This cross pin links a track's front idler to its tensioning jack. Everything is measured from the track's middle plane, the same on both sides.

The idler's two cheeks lie at 57 to 63 mm and have 14 mm holes, in which the pin swivels. They go on from outside and must not come off. Between them, at 49 to 55 mm, are two other plates with curved slots 24 mm wide; the pin travels in these and stops at their ends. A side plate stands at 78 mm.

The jack's nut, 13.92 mm round, slides square through the pin's middle. It has a flat 5.7 mm from its axis, facing along the pin, and must not turn. A 28 mm washer under the jack's spring bears on one side of the pin and a circlip on the other, each 9 mm from the pin's axis.

The spring pushes with up to 1400 N. The pin works in mud. Eighty a year.

The pin is a beam between the idler's cheeks with the spring's push in the middle. I turn it from C45 bar, mill the middle and zinc-plate it.

The middle is a boss 28 mm in diameter and 28 long, with flats 18 mm apart for washer and circlip and a 14 mm cross bore for the nut. Beside the bore about 5000 mm⁴ remain, so 700 N x 60 mm x 9 mm gives 76 MPa, which C45 carries easily. A 3 mm hole crosses the boss 7.3 mm from the bore's axis. A spring pin in it lies over the nut's flat and keeps the nut from turning.

Outside the boss the pin is 17 mm thick. From 45 mm out it is 22 mm, which leaves 1 mm a side in the slots. The ends are journals of 13.95 mm that stand 0.2 mm proud of the cheeks. An M6 thread in each takes a washer and screw, which hold the cheeks on but leave them free to swivel.

The model, in FreeCAD:

```python
"""Idler pin. Carries the jack's nut, and swivels in the idler arm's cheeks."""

import FreeCAD as App
import Part
from FreeCAD import Vector

SIDES = (-1, 1)  # the boss's two flats, along x
LEAD = 0.5  # lead-in chamfer
PITCH = {2.5: 0.45, 3: 0.5, 4: 0.7, 5: 0.8, 6: 1, 8: 1.25, 10: 1.5, 12: 1.75, 16: 2, 20: 1.5}  # M20 is the fine thread of cable glands
JACK_BOSS = (28, 24)
JACK_NUT = (14, 18, 28, 3)
PIN_FLAT = 9
GUIDE_PIN, NUT_FLAT = (3, 22), 5.7  # it crosses a flat on the nut, which so slides without turning
END_PLAY = 0.2
ARM_T = 6
IDLER_ARM_IN = 57
IDLER_PIN_D = 22
IDLER_JOURNAL = 14
IDLER_PIN_HALF = IDLER_ARM_IN + ARM_T + END_PLAY
POST_GROOVE = 17
ORIGIN, X, Y, Z = Vector(0, 0, 0), Vector(1, 0, 0), Vector(0, 1, 0), Vector(0, 0, 1)


def half_section(*points):
    """The (r, z) outline of a round piece."""
    return Part.Face(Part.makePolygon([Vector(r, 0, z) for r, z in points + points[:1]]))


def stepped(*steps):
    """Half section of a shaft from (diameter, from z, to z) steps, with a lead-in at both ends."""
    line = [p for d, a, b in steps for p in ((d / 2, a), (d / 2, b))]
    (r0, z0), (r1, z1) = line[0], line[-1]
    return half_section((0, z0), (r0 - LEAD, z0), (r0, z0 + LEAD), *line[1:-1], (r1, z1 - LEAD), (r1 - LEAD, z1), (0, z1))


def tapped(d, depth):
    """A blind thread down from the origin, with the tap drill's run-out and point."""
    core, floor = (d - PITCH[d]) / 2, -depth - 2 * PITCH[d]
    section = half_section((0, 0), (d / 2, 0), (d / 2, -depth), (core, -depth), (core, floor), (0, floor - 0.6 * core))
    return section.revolve(ORIGIN, Z, 360)


def end_threads(start, end, d, depth):
    thread = tapped(d, depth)
    return [thread.translated(Vector(0, 0, end)), thread.rotated(ORIGIN, X, 180).translated(Vector(0, 0, start))]


GUIDE_PIN_Z = NUT_FLAT + GUIDE_PIN[0] / 2 + 0.1

journal, shoulder, boss, half, neck = IDLER_JOURNAL - 0.05, IDLER_ARM_IN - END_PLAY, JACK_BOSS[0], JACK_NUT[2] / 2, 45
steps = [(boss, -half, half)]
for d, end in ((POST_GROOVE, neck), (IDLER_PIN_D, shoulder), (journal, IDLER_PIN_HALF)):
    steps = [(d, -end, steps[0][1]), *steps, (d, steps[-1][2], end)]

pin = stepped(*steps).revolve(ORIGIN, Z, 360)
for thread in end_threads(-IDLER_PIN_HALF, IDLER_PIN_HALF, 6, 17):
    pin = pin.cut(thread)
for s in SIDES:
    corner = Vector(s * (PIN_FLAT + boss / 2) - boss / 2, -boss / 2, -half)
    pin = pin.cut(Part.makeBox(boss, boss, 2 * half, corner))
pin = pin.cut(Part.makeCylinder(JACK_NUT[0] / 2, 2 * boss, Vector(-boss, 0, 0), X))
pin = pin.cut(Part.makeCylinder(GUIDE_PIN[0] / 2, 2 * boss, Vector(0, -boss, GUIDE_PIN_Z), Y))

result = pin
Part.show(result)
```
